Chips and coolant must be kept out of the open side of a sliding table saddle, over the stretch next to one of its ends. Measured from the table's vertical axis and the pit floor, the saddle's top lies 1,222 mm up, its cast side stands 1,000 mm out, and an end wall 915 mm along reaches 1,134 mm out; the cover should lie flush with the wider of two way covers at 1,140 mm, reach well below the hall floor at 1,000 mm, and end before the next cover, which begins 373 mm along. An oil gutter of 955 mm radius round the axis stands on the saddle's top, the saddle moves at up to 12 m/min, and 48 covers are needed a year.

This cover only has to shed chips and coolant, so it is one piece of 3 mm DC01, laser-cut, folded once and painted. At 48 a year that needs no special tooling.

The top leg is 210 mm wide and lies on the saddle. The other leg drops 525 mm, with its outside at 1,140 mm, flush with the wider way cover and 3 mm clear of the end wall. It ends 300 mm below the hall floor, so whatever runs down it drips into the pit.

The length of 540 mm leaves a gap of 2 mm to the next cover. The inner corner then lies √(930² + 375²) = 1,003 mm from the table's axis, 48 mm clear of the gutter, so this piece needs no cut-out. Two M6 screws hold the top leg, 30 mm in from the casting's edge. They go in from above.

CAD program (CadQuery, mm):

```python
"""Saddle cover short.

x = 0 is the table's axis and z = 0 the pit floor. y = 0 is the cover's end at the
saddle's end wall, 915 mm from the axis; y runs toward the next cover.
"""

import cadquery as cq

CLEARANCE = {6: 6.6}
WAY_Z = 650
WAY_EDGE = 900
SADDLE_W, SADDLE_TOP = 2280, 1222
SADDLE_COVERS = {"short": 540}

size = "short"
length = SADDLE_COVERS[size]
t = 3
bend = 1.5 * t  # inside radius
right, top = SADDLE_W / 2, SADDLE_TOP + t

cover = (
    cq.Workplane("XZ")
    .polyline([
        (right, WAY_Z + 50),
        (right, top),
        (WAY_EDGE + 30, top),
        (WAY_EDGE + 30, top - t),
        (right - t, top - t),
        (right - t, WAY_Z + 50),
    ])
    .close()
    .extrude(-length)
    .edges(cq.selectors.NearestToPointSelector((right - t, length / 2, top - t)))
    .fillet(bend)
    .edges(cq.selectors.NearestToPointSelector((right, length / 2, top)))
    .fillet(bend + t)
)

# screw holes
cover = (
    cover.faces(">Z")
    .workplane(origin=(0, 0, 0))
    .pushPoints([(WAY_EDGE + 70, 60), (WAY_EDGE + 70, length - 60)])
    .hole(CLEARANCE[6])
)

result = cover
```
